- Closes the hollow foot of a robot arm from below, and holds the gland through which the supply cable enters.
- Datum: the foot's axis and underside; 0° is where the cable leaves.
- Seat: faces down, 79.7 mm up, in a recess 117.2 mm across. Four M3 threads on a 106 mm circle, the first at 70°.
- O-ring in the seat: 96.5 mm mean diameter, 1.5 mm cord. It needs a flat face from 94 mm outward.
- Cable: 12 mm, leaving through a notch 14 mm high at the foot's lower edge. It may not bend tighter than 60 mm.
- Gland: M20 x 1.5, body 20 mm long below the cover, locknut 24 mm across flats above.
- An M4 earth stud must stand beside the gland.
- Room: a cavity 142 mm across below; above the seat, 10 mm at the axis and 15 mm beside it.
- IP54; 5,000 a year.

The cable's bend decides the shape. With a flat cover the gland points straight down, and only 79.7 - 1.5 - 20 - 7 = 51 mm is left to turn the cable level. It needs 60. So I press a dish into the cover whose floor leans 22°, and the gland aims toward the notch. The cable then turns over a radius of 70 mm.

The dish's floor lies 9 mm below the seat at the axis. Its mouth is 64 mm across and set 12.5 mm away from the notch. With 5 mm bend radii it ends inside the 94 mm circle, so the O-ring keeps a flat face.

5052-H32, 1.5 mm thick, takes this draw. The blank is dished first. Its edge is then trimmed to 116 mm, and the 20.3 mm gland hole, the 4.5 mm earth hole at 36 mm radius and the four screw holes are pierced, so that the draw cannot pull them out of shape.

The part in build123d (millimetres):

```python
"""Foot cover, the way up it is fitted. z = 0 is its flat underside, 78.2 above the foot's underside; the cable leaves at -25 degrees, which is the brief's 0."""

from math import cos, radians, sin
from build123d import *

CLEARANCE = {3: 3.4, 4: 4.5, 5: 5.5, 6: 6.6, 8: 8.5}


def polar(r, angle):
    return r * cos(radians(angle)), r * sin(radians(angle))


def circle_of(r, count, first=0):
    return [polar(r, first + 360 * k / count) for k in range(count)]


COVER_R = 58
COVER_T = 1.5
COVER_SCREWS = circle_of(53, 4, 45)
CABLE_ANGLE = -25
EARTH_STUD = polar(36, CABLE_ANGLE)
GLAND_HOLE = 20.3
GLAND_LEAN, DISH_R, DISH_BACK, DISH_SEAT_R, DISH, DISH_FILLET = 22, 32, 12.5, 17, 9, 5  # a dish in the cover leans the gland toward the notch


def drill(points, d, start, end, plane=Plane.XY):
    """Holes square to a plane, between two heights above it."""
    with Locations(plane.offset((start + end) / 2)), Locations(*points):
        Cylinder(d / 2, abs(end - start), mode=Mode.SUBTRACT)


GLAND_SEAT = Plane(Rot(0, 0, CABLE_ANGLE) * Pos(0, 0, COVER_T - DISH) * Rot(0, -GLAND_LEAN, 0))  # the dish's floor, on the cover's upper side


def above_cover(r, sunk=0):
    """A round block whose underside is the cover's upper face, or lies `sunk` under it."""
    with BuildPart() as block:
        with BuildSketch(Plane(Rot(0, 0, CABLE_ANGLE) * Pos(-DISH_BACK, 0, COVER_T - sunk))):
            Circle(DISH_R)
        with BuildSketch(GLAND_SEAT.offset(-sunk)):
            Circle(DISH_SEAT_R)
        loft(ruled=True)
        with Locations((0, 0, COVER_T - sunk)):
            Cylinder(r, DISH + sunk, align=(Align.CENTER, Align.CENTER, Align.MIN))
        floor, rim = block.edges().filter_by(lambda edge: edge.is_closed).sort_by(SortBy.LENGTH)[:2]
        fillet([floor, rim], DISH_FILLET)
    return block.part


with BuildPart() as piece:
    add(above_cover(COVER_R, COVER_T))
    add(above_cover(COVER_R + 1), mode=Mode.SUBTRACT)
    drill(COVER_SCREWS, CLEARANCE[3], 0, COVER_T)
    drill([(0, 0)], GLAND_HOLE, -COVER_T, 0, GLAND_SEAT)
    drill([EARTH_STUD], CLEARANCE[4], 0, COVER_T)

result = piece.part
```
